Air for four graphics cards enters a server through this part, which also carries a pull handle. Datum: x from the chassis centre, y back from the front face, z from the underside.

- Space: x 73 to 223 (side wall), z 0 to 86.5. The drive frame beside it has an ear out to x 88, z 38 to 50.
- An 80 mm fan stands 21 mm behind, centred at x 161, z 42.
- Threaded M3 posts end at y 1, x 116, z 21 and 67.
- The wall has countersunk M3 holes at y 6, z 10 and 80, and at y 14.5, z 39.
- The handle has 8 mm feet at x 190, z 20 and 68, screwed from behind with M3. It is pulled with 200 N; a separate brace behind spreads this to the posts and the wall.
- Two 1.5 mm wires pass forward at x 222, z 49.

The front is on view. Make 3,000 a year.

The plate must be mostly hole yet hold its shape, so I use hexagons: their webs are equally wide all round. They are 5.2 mm across flats at 6.25 mm pitch, which opens (5.2 / 6.25)² = 69% of the pattern. The 1.05 mm webs suit punching in 1 mm galvanised steel. Black powder finishes the front, with the threads masked.

Solid sheet stays round the post screws and the handle's feet, where the load enters. The posts get countersunk holes, the handle 3.2 mm holes.

At the wall the sheet folds back 10.5 mm. Three tapped collars in this flange take screws from outside. A tongue runs further back for the middle one, 14.5 mm behind the front. A 6 mm high notch through the fold lets the wires out, and a cut-out at the inner edge clears the drive frame's ear by 0.3 mm.

The part in FreeCAD (millimetres):

```python
"""Right grille. x and z are the brief's; y runs forward here, with the front face at y = 800."""

import FreeCAD as App
import Part
from FreeCAD import Vector
from math import cos, hypot, radians, sin, sqrt

T, R = 1, 1  # thickness, inside radius
BEND = R + T
M3 = 3
M3_CLEAR = 3.2
FLAT_HEAD = 4.6
COLLAR_H = 1.1
HALF, DEPTH, HEIGHT = 224, 800, 87.5
INSIDE, CEILING = HALF - T, HEIGHT - T
RIM_TOP = CEILING - 0.2
RIM_END = 788
FRONT_PLATE = 779
BEZEL_HALF, FRONT_MID = 73, 44
POD_PLUG = (-225, 49)
HEX_AF, HEX_PITCH = 5.2, 6.25
HANDLE_X = 190
HANDLE_SPAN = 48
POD_X = 219
POD_WALL = 1.5

WALL_SCREWS = [(794, 80), (785.5, 39), (794, 10)]  # y, z
GRILLE_SCREWS = [(116, FRONT_MID + s * 23) for s in (1, -1)]  # x, z
BEZEL_SCREW = (83, FRONT_MID)
HANDLE_SCREWS = [(HANDLE_X, FRONT_MID + s * HANDLE_SPAN / 2) for s in (1, -1)]

INWARD = Vector(0, -1, 0)


def block(x0, x1, y0, y1, z0, z1):
    return Part.makeBox(x1 - x0, y1 - y0, z1 - z0, Vector(x0, y0, z0))


def hex_holes():
    keep = [(p, 7.5) for p in GRILLE_SCREWS + HANDLE_SCREWS] + [(BEZEL_SCREW, 12)]
    grid = [(81 + i * HEX_PITCH * cos(radians(30)), 79.5 - HEX_PITCH * (j + i % 2 / 2)) for i in range(26) for j in range(12)]
    return [(x, z) for x, z in grid if all(hypot(x - p[0], z - p[1]) > r for p, r in keep)]


def hexagon(x, z):
    r = HEX_AF / 2 / cos(radians(30))
    corners = [Vector(x + r * cos(radians(a)), DEPTH, z + r * sin(radians(a))) for a in range(0, 360, 60)]
    return Part.Face(Part.makePolygon(corners + corners[:1])).extrude(INWARD * T)


# Front sheet, with a cut-out for the ear of the drive frame (the "bezel" in the names above)
grille = block(BEZEL_HALF + 0.3, INSIDE - BEND, DEPTH - T, DEPTH, 0, RIM_TOP)
grille = grille.cut(block(BEZEL_HALF, 88.3, DEPTH - T, DEPTH, FRONT_MID - 6.3, FRONT_MID + 6.3))

# Rim, bent back along the side wall
bend_x, bend_y = INSIDE - BEND, DEPTH - BEND
outer_bend = Part.Arc(
    Vector(INSIDE, bend_y, 4),
    Vector(bend_x + BEND / sqrt(2), bend_y + BEND / sqrt(2), 4),
    Vector(bend_x, DEPTH, 4),
).toShape()
front_end = Part.makePolygon([
    Vector(bend_x, DEPTH, 4),
    Vector(bend_x - 0.5, DEPTH, 4),
    Vector(bend_x - 0.5, DEPTH - T, 4),
    Vector(bend_x, DEPTH - T, 4),
])
inner_bend = Part.Arc(
    Vector(bend_x, DEPTH - T, 4),
    Vector(bend_x + R / sqrt(2), bend_y + R / sqrt(2), 4),
    Vector(INSIDE - T, bend_y, 4),
).toShape()
side = Part.makePolygon([
    Vector(INSIDE - T, bend_y, 4),
    Vector(INSIDE - T, RIM_END + 1.5, 4),
    Vector(INSIDE, RIM_END + 1.5, 4),
    Vector(INSIDE, bend_y, 4),
])
profile = Part.Wire([outer_bend] + front_end.Edges + [inner_bend] + side.Edges)
rim = Part.Face(profile).extrude(Vector(0, 0, RIM_TOP - 4))
grille = grille.fuse(rim).fuse(block(INSIDE - T, INSIDE, FRONT_PLATE + 2, RIM_END + 2, 32, 46))

# Screw holes in the front
for x, z in GRILLE_SCREWS + HANDLE_SCREWS:
    grille = grille.cut(Part.makeCylinder(M3_CLEAR / 2, T, Vector(x, DEPTH, z), INWARD))
for x, z in GRILLE_SCREWS:
    grille = grille.cut(Part.makeCone(FLAT_HEAD / 2, FLAT_HEAD / 2 - T, T, Vector(x, DEPTH, z), INWARD))

# Extruded collars, tapped M3, in the rim
for y, z in WALL_SCREWS:
    base = Vector(INSIDE - T - COLLAR_H, y, z)
    grille = grille.fuse(Part.makeCylinder((M3 + T) / 2, COLLAR_H, base, Vector(1, 0, 0)))
    grille = grille.cut(Part.makeCylinder(M3 / 2, T + COLLAR_H, base, Vector(1, 0, 0)))

# Hexagonal vent holes
grille = grille.cut([hexagon(x, z) for x, z in hex_holes()])

# Notch through the fold for the two wires
grille = grille.cut(block(POD_X + POD_WALL, INSIDE, DEPTH - 4, DEPTH, POD_PLUG[1] - 3, POD_PLUG[1] + 3))

result = grille.removeSplitter()
Part.show(result)
```
